A thin roller close to the carpet flips foam rings up into a robot. This is its body, around a driven shaft.

- Shaft: 12.7 mm hexagon in 7075 aluminium, 14.7 mm over its corners, on bearings 672 mm apart. By itself it whirls at about 3,500 rpm.
- Running speed: 3,400 rpm. It should stay below three quarters of the finished roller's whirling speed.
- Two end hubs, made to suit, join this piece to the shaft. Their shoulders are 579.9 mm apart.
- A silicone sleeve goes over it: free bore 19.05 mm, stretched by 20 % at most, adding 1.6 mm all round.
- Finished roller: 30 mm across at most, to leave the ring its gap.
- One a year.

The shaft alone would run at 97 % of its whirling speed, so this piece must stiffen it and not just fill the space.

Stiffness grows quickly with diameter, and the sleeve sets the ceiling: 20 % of stretch allows 22.9 mm. The stock size below that is 22.2 mm, a stretch of 17 %, which makes a finished roller of 25.4 mm.

I take aluminium tube with a 1.6 mm wall. It is over three times as stiff as the shaft and lighter per length. With its ends bonded through the hubs, I estimate that the roller whirls near 4,900 rpm, which puts 3,400 at 70 %. A plastic tube would add weight and hardly any stiffness.

The 19 mm bore clears the shaft's corners by 2 mm. The tube is sawn to 579.9 mm and left plain, since drilled holes would only weaken the joints.

CAD program (OpenSCAD, mm):

```openscad
// Kicker tube.

$fn = 96;

INCH = 25.4;
HEX_BEARING_RIM = 1.6;  // FR8 with a hex bore
COLLAR_W = 10;
SPACER_L = 30;
PLATE = 6.35;
HALF = 342.9;
INTAKE_OUT = HALF - 3;  // leaves room for the bumper's corner angles
INTAKE_X = INTAKE_OUT - PLATE;
ROLLER_LIP = 2;
KICKER_D = 7 / 8 * INCH;
KICKER_WALL = 1.6;  // a tube keeps this roller under its whirling speed
ROLLER_END = INTAKE_X - HEX_BEARING_RIM - COLLAR_W - SPACER_L;
ROLLER_L = 2 * (ROLLER_END - ROLLER_LIP);
outside = KICKER_D;
bore = KICKER_D - 2 * KICKER_WALL;
length = ROLLER_L;
eps = 0.01;

module sleeve() {
    difference() {
        cylinder(d = outside, h = length);
        translate([0, 0, -eps])
            cylinder(d = bore, h = length + 2 * eps);
    }
}

sleeve();
```
